When a robot's base axis overruns, the 16 mm round head of a screw under the turning column, 88 mm from the axis, has to be caught 171° either way from straight ahead by a stop that stands on the base's deck directly behind the axis. Measured from the deck, the head reaches from 42 to 52 mm and the column's underside is at 52 mm; two M8 threads in the deck lie 83.5 mm behind the axis, 42 mm apart across it, between a reducer of 73.5 mm radius and a wall of 98 mm radius. The drive pushes with up to 395 N·m, each struck face gets a rubber pad 15 x 8 x 1 mm, a crash may bend the stop but not snap it, and we build 150 robots a year.

At 88 mm radius, 395 N·m is 4.5 kN, and it acts about 46 mm above the deck. That calls for a ductile cantilever: a blade laser cut from 15 mm S355 plate, with its two screw holes drilled through the foot in a jig, then zinc plated.

The foot is 60 mm wide and 13 mm high. Above it the blade tapers from 18 to 10 mm, roughly following the bending moment. At the root, 4.5 kN x 33 mm / 810 mm³ gives 183 MPa, about half of yield. In a crash it bends from about 355 MPa x 1,215 mm³ / 33 mm = 13 kN, and is then replaced.

The tip's width sets the angle: 5 mm of steel, 1 mm of rubber and 8 mm of screw head make 14 mm, or 9° short of half a turn. The blade is 50 mm high, 2 mm under the column, and overlaps the head by 8 mm.

CAD program (build123d, mm):

```python
"""A1 stop. A blade that stands the drive's peak torque (4.5 kN). In a crash it bends at 13 kN, takes up the energy, and is then changed.
Drawn lying flat: y is the height above the deck, and z points away from the axis, from the face that stands 76 mm behind it. DECK_Z and BASE_TOP are heights above the base's underside."""

import math
from collections import namedtuple
from build123d import *

BASE_TOP = 238
DECK_Z = 188
DECK = 12
STOP_X = 76
STOP_PLATE = 15
STOP_FOOT = (30, 13)
STOP_BLADE = (18, 10)
STOP_PAD = (15, 8, 1)
PITCH = {3: 0.5, 4: 0.7, 5: 0.8, 6: 1, 8: 1.25, 10: 1.5, 12: 1, 20: 1.5}
CLEAR = {3: 3.4, 4: 4.5, 5: 5.5, 6: 6.6, 8: 9, 10: 11}
CUT = Mode.SUBTRACT


def level(z, x=0, y=0, out=1):
    """A level work plane that looks toward out."""
    return Plane((x, y, z), x_dir=(1, 0, 0), z_dir=(0, 0, out))


def disc(at, d, z0, z1, mode=Mode.ADD, points=((0, 0),)):
    """Round bosses or bores on a work plane."""
    add([at * Solid.make_cylinder(d / 2, z1 - z0, Plane((x, y, z0))) for x, y in points], mode=mode)


def prism(at, outline, z0, z1, mode=Mode.ADD, taper=0):
    """Extrudes an outline from z0 to z1 above a work plane."""
    for face in outline.faces():
        extrude(at.offset(z0) * face, abs(z1 - z0), dir=at.z_dir * math.copysign(1, z1 - z0), taper=taper, mode=mode)


def rounded(corners, grow=0):
    """An outline through corners (x, y) or (x, y, radius), grown all round."""
    with BuildSketch() as outline:
        with BuildLine():
            Polyline(*[c[:2] for c in corners], close=True)
        make_face()
        for x, y, radius in (c for c in corners if len(c) > 2):
            fillet(outline.vertices().sort_by_distance((x, y, 0))[0], radius)
        if grow:
            offset(amount=grow, kind=Kind.INTERSECTION)
    return outline.sketch


Holes = namedtuple("Holes", "at points d depth kind through seat", defaults=("plain", True, None))


def taps(at, points, d, depth, through=False, seat=None):
    return Holes(at, points, d, depth, "tap", through, seat)


def passing(tapped, grip, depth=None, seat=None):
    """The clearance holes over tapped ones."""
    return Holes(tapped.at.offset(grip), tapped.points, CLEAR[tapped.d], depth or grip, seat=seat)


def drill(*patterns):
    for holes in patterns:
        if holes.seat:
            disc(holes.at, holes.seat[0], 0, holes.seat[1], CUT, holes.points)
        disc(holes.at, holes.d, -holes.depth - 0.5 * holes.through, 0.01, CUT, holes.points)
        if holes.kind == "tap" and not holes.through:
            disc(holes.at, holes.d - PITCH[holes.d], -holes.depth - 2.5 * PITCH[holes.d], 0, CUT, holes.points)


BLADE_TAPS = taps(level(DECK_Z, STOP_X + STOP_PLATE / 2), [(0, -21), (0, 21)], 8, DECK, True)


def blade_blank():
    (half, foot), (root, tip), top = STOP_FOOT, STOP_BLADE, BASE_TOP - DECK_Z
    flank = [(half, 0), (half, foot, 2), (root / 2, foot, 4), (tip / 2, top - STOP_PAD[1] - 1), (tip / 2, top)]
    with BuildPart() as part:
        prism(Plane.XY, rounded(flank + [(-x, *rest) for x, *rest in flank[::-1]]), 0, STOP_PLATE)
    return part.part


BLADE_HOLES = passing(BLADE_TAPS._replace(at=Plane((0, 0, STOP_PLATE / 2), (0, 0, 1), (0, 1, 0))), STOP_FOOT[1])

with BuildPart() as part:
    add(blade_blank())
    drill(BLADE_HOLES)

result = part.part
```
